- Hand control with which a nurse releases a raised bed section. It lies on top of the actuator's housing and swings 25° sideways.
- Datum: pivot axis and housing deck; heights from the deck.
- Axle: hexagon socket 15.15 mm across flats, from 3.2 to 7.2 mm below the deck, with an M8 thread beneath. Its screw has a head 14.5 mm across and 3.5 mm high.
- Housing: a rim 6.5 mm high beside the lever, 18.3 mm off its centreline at 42 mm from the pivot and 19.1 mm at the rear end, 86 mm out. It is the rest stop. The rear edge is rounded to 14 mm. The housing's front end lies 4 mm behind the pivot; in front of it stands the axle's boss, 33 mm across, its top 3.2 mm below the deck.
- Swing stop: a rib on the deck, 42 mm out, 3.5 mm high, its near face 3.7 mm off centre on the swing side.
- Return spring: 25 mm across, about 5 mm high, round the pivot; one leg, 11.6 mm off centre on the rim's side, 4.2 mm above the deck and reaching 25 mm out, pushes the lever back with up to 0.9 N·m.
- About 50 N by hand at the end; 150 N when misused.
- Wet wiping; 20,000 a year.

It is a stiff, shallow cover with a key below, so I mould it in PA6-GF30, hollow underneath with 2.4 mm walls, thinned to 1.7 mm along the foot of the raised panel. The hollow also houses the return spring, and a small rib inside takes the spring's leg.

- **Plan:** a hub of 17.5 mm radius, with sides that widen by 1° to the nose. So one side lies along the housing's rim at rest.
- **Length:** 84.3 mm from pivot to nose. The nose curves down over the housing's rounded edge, where fingers find it. Six grooves, 1.2 mm deep, give grip.
- **Height:** the body's top is 7 mm above the deck, near the rim's level. A raised panel adds 1.5 mm, and room for the spring below.
- **Swing stop:** the inside of the side wall meets the deck's rib at about 27°, just past the working swing. The rib then takes the turning moment of a 150 N misuse load, and the axle only a side force.
- **Drive:** a hexagon 15.1 mm across flats reaches the socket's floor. The screw's head sinks flush in the panel.

The part in FreeCAD (millimetres):

```python
"""Lever. Origin on the pivot, 33 mm below the housing's deck; x runs toward the nose, z up."""

import FreeCAD as App
import Part
from FreeCAD import Vector
from math import cos, radians, sin, sqrt, tan

DRAFT, SLIGHT = 1, 0.6
PIVOT_X = -42
BOSS_TOP = 29.8
SWING = 25
KEY_AF = 15
KEY_DEPTH = 4
RETURN_WIRE = 2
RETURN_R = 11.6
RETURN_LEGS = (38, 25)
LEVER_R, LEVER_Z, LEVER_TOP, PANEL_R, PANEL_TOP, PANEL_L, LEVER_WALL = 17.5, 33.3, 40, 13, 41.5, 70, 2.4
PANEL_SLOPE, PANEL_SEAM, SEAM_DEPTH = 35, 61, 0.2
GRIPS, GRIP_PITCH, GRIP_W, GRIP_DEPTH = 6, 5.6, 1.8, 1.2
HEAD_D = 14.5
HEAD_H = 3.5
LEVER_SCREW_D = 8
SHELL_REAR = 44
RIM_TOP = 39.5
SHOULDER_R = 14


def polygon_face(points):
    """A flat face inside the closed polygon through the points."""
    return Part.Face(Part.makePolygon(points + points[:1]))


def spun(*corners):
    """A round body about Z from the (station, diameter) corners of its section."""
    section = polygon_face([Vector(d / 2, 0, s) for s, d in corners])
    return section.revolve(Vector(0, 0, 0), Vector(0, 0, 1), 360)


def drafted(corners, z, height, draft):
    """A prism on convex, counterclockwise (x, y) corners that narrows away from z."""
    inset = abs(height) * tan(radians(draft))
    base = [Vector(x, y, z) for x, y in corners]
    end = []
    for i, p in enumerate(base):
        u = (p - base[i - 1]).normalize()
        v = (base[(i + 1) % len(base)] - p).normalize()
        end.append(p + (v - u) * (inset / u.cross(v).z) + Vector(0, 0, height))
    return Part.makeLoft([Part.makePolygon(base + base[:1]), Part.makePolygon(end + end[:1])], True, True)


def lever_plan(r, length, z):
    """A round hub and two sides that widen toward the nose."""
    a = radians(DRAFT)
    side, end = (-r * sin(a), r * cos(a)), (length, r / cos(a) + length * tan(a))
    p1, p2 = Vector(side[0], side[1], z), Vector(side[0], -side[1], z)
    p3, p4 = Vector(end[0], -end[1], z), Vector(end[0], end[1], z)
    return Part.Wire([
        Part.Arc(p1, Vector(-r, 0, z), p2).toShape(),
        Part.LineSegment(p2, p3).toShape(),
        Part.LineSegment(p3, p4).toShape(),
        Part.LineSegment(p4, p1).toShape(),
    ])


def lever_block(r, length, z, height, draft):
    """The lever's plan raised from z, with all sides leaning inward."""
    inset = height * tan(radians(draft))
    return Part.makeLoft([lever_plan(r, length, z), lever_plan(r - inset, length - inset, z + height)], True, True)


def lever_nose(inset):
    """What lies inside the curve of the lever's nose."""
    x, z = SHELL_REAR - SHOULDER_R - PIVOT_X, RIM_TOP - SHOULDER_R
    r = LEVER_TOP + 0.1 - z - inset
    p1, p2, p3 = Vector(x - 120, -30, z), Vector(x + r, -30, z), Vector(x, -30, z + r)
    p4, p5 = Vector(x, -30, z + 30), Vector(x - 120, -30, z + 30)
    outline = Part.Wire([
        Part.LineSegment(p1, p2).toShape(),
        Part.Arc(p2, Vector(x + r * sqrt(0.5), -30, z + r * sqrt(0.5)), p3).toShape(),
        Part.LineSegment(p3, p4).toShape(),
        Part.LineSegment(p4, p5).toShape(),
        Part.LineSegment(p5, p1).toShape(),
    ])
    return Part.Face(outline).extrude(Vector(0, 60, 0))


length, key_z = SHELL_REAR - PIVOT_X, BOSS_TOP - KEY_DEPTH
hollow = (
    lever_block(LEVER_R - LEVER_WALL, length, LEVER_Z, LEVER_TOP - LEVER_WALL - LEVER_Z, DRAFT)
    .common(lever_nose(LEVER_WALL + 0.8))
    .fuse(lever_block(PANEL_R, PANEL_L - 5, LEVER_TOP - LEVER_WALL, PANEL_TOP - LEVER_TOP, 45))
)
grips = Part.makeCompound([
    Part.makeBox(
        14, GRIP_W, 16,
        Vector(length - 11.5, (i - (GRIPS - 1) / 2) * GRIP_PITCH - GRIP_W / 2, LEVER_TOP - 8),
    )
    for i in range(GRIPS)
]).cut(lever_nose(GRIP_DEPTH))

# down to the axle's boss, in front of the housing
skirt_end = BOSS_TOP + 0.2
lean = (LEVER_Z - skirt_end) * tan(radians(DRAFT))
swing = radians(-SWING)
skirt = spun(
    (LEVER_Z, 2 * (LEVER_R - LEVER_WALL)),
    (LEVER_Z, 2 * LEVER_R),
    (skirt_end, 2 * (LEVER_R - lean)),
    (skirt_end, 2 * (LEVER_R - LEVER_WALL + lean)),
).common(
    drafted(
        [(0, 0), (0, 30), (-40, 0), (5 * cos(swing) + 30 * sin(swing), 5 * sin(swing) - 30 * cos(swing))],
        LEVER_Z,
        skirt_end - LEVER_Z,
        DRAFT,
    )
)

# for the return spring's leg
rib_x, rib_y = RETURN_LEGS[1] - 3, -RETURN_R - RETURN_WIRE / 2 - 3.5 / 2
rib = drafted(
    [
        (rib_x - 1, rib_y - 3.5 / 2),
        (rib_x + 1, rib_y - 3.5 / 2),
        (rib_x + 1, rib_y + 3.5 / 2),
        (rib_x - 1, rib_y + 3.5 / 2),
    ],
    LEVER_TOP - 1,
    LEVER_Z + 2.5 - (LEVER_TOP - 1),
    DRAFT,
)

lever = lever_block(LEVER_R, length, LEVER_Z, LEVER_TOP - LEVER_Z, DRAFT)
# the top's edges, except the one at the nose
rounded = [e for e in lever.Edges if e.BoundBox.ZMin > LEVER_TOP - 0.1 and e.BoundBox.XMin < length - 1]
lever = (
    lever.makeFillet(1.2, rounded)
    .common(lever_nose(0))
    .fuse(lever_block(PANEL_R, PANEL_L, LEVER_TOP, PANEL_TOP - LEVER_TOP, PANEL_SLOPE))
)

# the panel runs out in a ramp
ramp = polygon_face([
    Vector(PANEL_L - 5, -LEVER_R, PANEL_TOP),
    Vector(PANEL_L, -LEVER_R, LEVER_TOP + 0.3),
    Vector(PANEL_L, -LEVER_R, PANEL_TOP),
]).extrude(Vector(0, 2 * LEVER_R, 0))
lever = lever.cut(ramp).cut(hollow).cut(grips)

# a fine line across panel and borders
seam_z = LEVER_TOP - SEAM_DEPTH
seam_w = PANEL_R + PANEL_SEAM * tan(radians(DRAFT)) - SEAM_DEPTH
seam_h = PANEL_TOP - LEVER_TOP
seam_top_w = seam_w - seam_h * tan(radians(PANEL_SLOPE))
seam = polygon_face([
    Vector(PANEL_SEAM, y, z)
    for y, z in [
        (-1.5 * LEVER_R, seam_z),
        (-seam_w, seam_z),
        (-seam_top_w, seam_z + seam_h),
        (seam_top_w, seam_z + seam_h),
        (seam_w, seam_z),
        (1.5 * LEVER_R, seam_z),
        (1.5 * LEVER_R, seam_z + 3),
        (-1.5 * LEVER_R, seam_z + 3),
    ]
]).extrude(Vector(2 * SEAM_DEPTH, 0, 0))
lever = lever.cut(seam).fuse(rib).fuse(skirt)

# hub and key
hub = spun((LEVER_TOP, 0), (LEVER_TOP, 19.6), (LEVER_Z + 0.5, 19.4), (LEVER_Z + 0.5, 0))
key_r = (KEY_AF + 0.1) / 2 / cos(radians(30))
key = drafted(
    [(key_r * cos(radians(60 * i)), key_r * sin(radians(60 * i))) for i in range(6)],
    LEVER_Z + 0.5,
    key_z - (LEVER_Z + 0.5),
    SLIGHT,
)
seat = PANEL_TOP - HEAD_H
screw = spun(
    (key_z, 0),
    (key_z, LEVER_SCREW_D + 0.7),
    (seat, LEVER_SCREW_D + 0.4),
    (seat, HEAD_D + 1),
    (PANEL_TOP, HEAD_D + 1.3),
    (PANEL_TOP, 0),
)
lever = lever.fuse(hub).fuse(key).cut(screw)

result = lever.removeSplitter()
Part.show(result)
```
